- Carries the servo and finger pivots of a robot's gripper on an upright post.
- Datum: the post's front face, its middle line, and the height at which the servo's ears rest.
- Post: 24 mm wide. M4 screws 8 mm either side of the middle, 12 and 20 mm up.
- Servo, put in from above with its output down: case 40.7 × 19.7 mm, its long side across, centre 1.75 mm to the left and 21 forward. Four ear screws, M4, at 49.5 × 10 mm.
- Below hang two M4 standoffs for the other finger's pivot, 39 mm forward, one on the middle line and one 16 mm to the right.
- Held load: 150 g, 73 mm forward, plus 60 g of fingers about 50 mm forward.
- When the arm comes down on an object, its lift presses the fingertips, 108 mm forward, with up to about 15 N.
- The robot is a kit: spare 4.1 mm holes at its 8 mm pitch take further parts.
- 2,000 a year, for dry rooms.

One face stands against the post and one lies under the servo's ears, so the piece is an angle. It is laser cut from 2 mm 5052-H32 and folded once.

The lying face is 62 mm wide, which leaves metal outside the ear screws, and reaches 44 mm forward to carry the standoffs. The window is 41.3 × 20.3 mm, 0.3 mm clear of the case all round. The ear holes are tapped M4, so the servo needs no nuts.

The weakest section runs across the window and two ear holes, where 12.7 mm of width is left, or 8.5 mm³. Load and fingers bend it with about 0.1 N m, or 12 MPa. Fingertips pressed on an object bend it far more: 15 N, 92 mm ahead of the section, make about 1.4 N m, or 165 MPa. The alloy yields near 190, so the plate holds, but with little to spare.

The standing face has three rows of seven 4.1 mm holes on an 8 mm grid. Four take the post's screws and the rest are spare, as are two in the lying face, 16 and 24 mm to the left in line with the standoffs. The lowest row lies close to the bend, so it is drilled after folding, which would pull laser-cut holes out of round.

The model, in CadQuery:

```python
"""Servo plate. Forward is -y, left is +x and up is +z.

The post's front face is at y = -20, its middle line at x = 0, and the servo's ears rest at z = -18.5.
"""

import cadquery as cq

PITCH = 8
HOLE = 4.1
M4 = 4
SHEET_T = 2  # also the inside radius of its bends
BRACKET_FLOOR = -18.5
GRIP_W, GRIP_BACK, GRIP_FRONT, GRIP_TOP, GRIP_Z, GRIP_CORNER = 62, -20, -64, 5.5, -18.5, 2
GRIP_BEND = (GRIP_BACK - 2 * SHEET_T, GRIP_Z + SHEET_T)  # the centre of the servo plate's square bend
GRIP_ROWS = [BRACKET_FLOOR + PITCH / 2 + k * PITCH for k in range(3)]
SERVO_L = 40.7
SERVO_W = 19.7
SERVO_HOLES = (49.5, 10)
SERVO_AXIS = 10.1
FINGER_X = 12
FINGER_Y = -41
SERVO_X, SERVO_WINDOW = FINGER_X + SERVO_AXIS - SERVO_L / 2, (SERVO_L + 0.6, SERVO_W + 0.6)
STANDOFFS = [(-16, -59), (0, -59)]
FRONT_HOLES = [(16, -59), (24, -59)]


def servo_screws():
    return [(SERVO_X + i * SERVO_HOLES[0] / 2, FINGER_Y + k * SERVO_HOLES[1] / 2) for i in (-1, 1) for k in (-1, 1)]


plate = (
    cq.Workplane("YZ")
    .moveTo(GRIP_BACK, GRIP_TOP)
    .lineTo(GRIP_BACK, GRIP_BEND[1])
    .tangentArcPoint((GRIP_BEND[0], GRIP_Z - SHEET_T), relative=False)
    .lineTo(GRIP_FRONT, GRIP_Z - SHEET_T)
    .lineTo(GRIP_FRONT, GRIP_Z)
    .lineTo(GRIP_BEND[0], GRIP_Z)
    .tangentArcPoint((GRIP_BACK - SHEET_T, GRIP_BEND[1]), relative=False)
    .lineTo(GRIP_BACK - SHEET_T, GRIP_TOP)
    .close()
    .extrude(GRIP_W / 2, both=True)
    .edges("(|Z and <Y) or (|Y and >Z)")
    .fillet(GRIP_CORNER)
)

floor = cq.Workplane("XY", origin=(0, 0, GRIP_Z - SHEET_T))
window = floor.center(SERVO_X, FINGER_Y).rect(*SERVO_WINDOW).extrude(SHEET_T).edges("|Z").fillet(1)
screws = floor.pushPoints(servo_screws()).circle(M4 / 2).extrude(SHEET_T)
floor_holes = floor.pushPoints(STANDOFFS + FRONT_HOLES).circle(HOLE / 2).extrude(SHEET_T)
post_holes = (
    cq.Workplane("XZ", origin=(0, GRIP_BACK, 0))
    .pushPoints([(k * PITCH, z) for k in range(-3, 4) for z in GRIP_ROWS])
    .circle(HOLE / 2)
    .extrude(SHEET_T + 0.1)
)

result = plate.cut(window).cut(screws).cut(floor_holes).cut(post_holes)
```
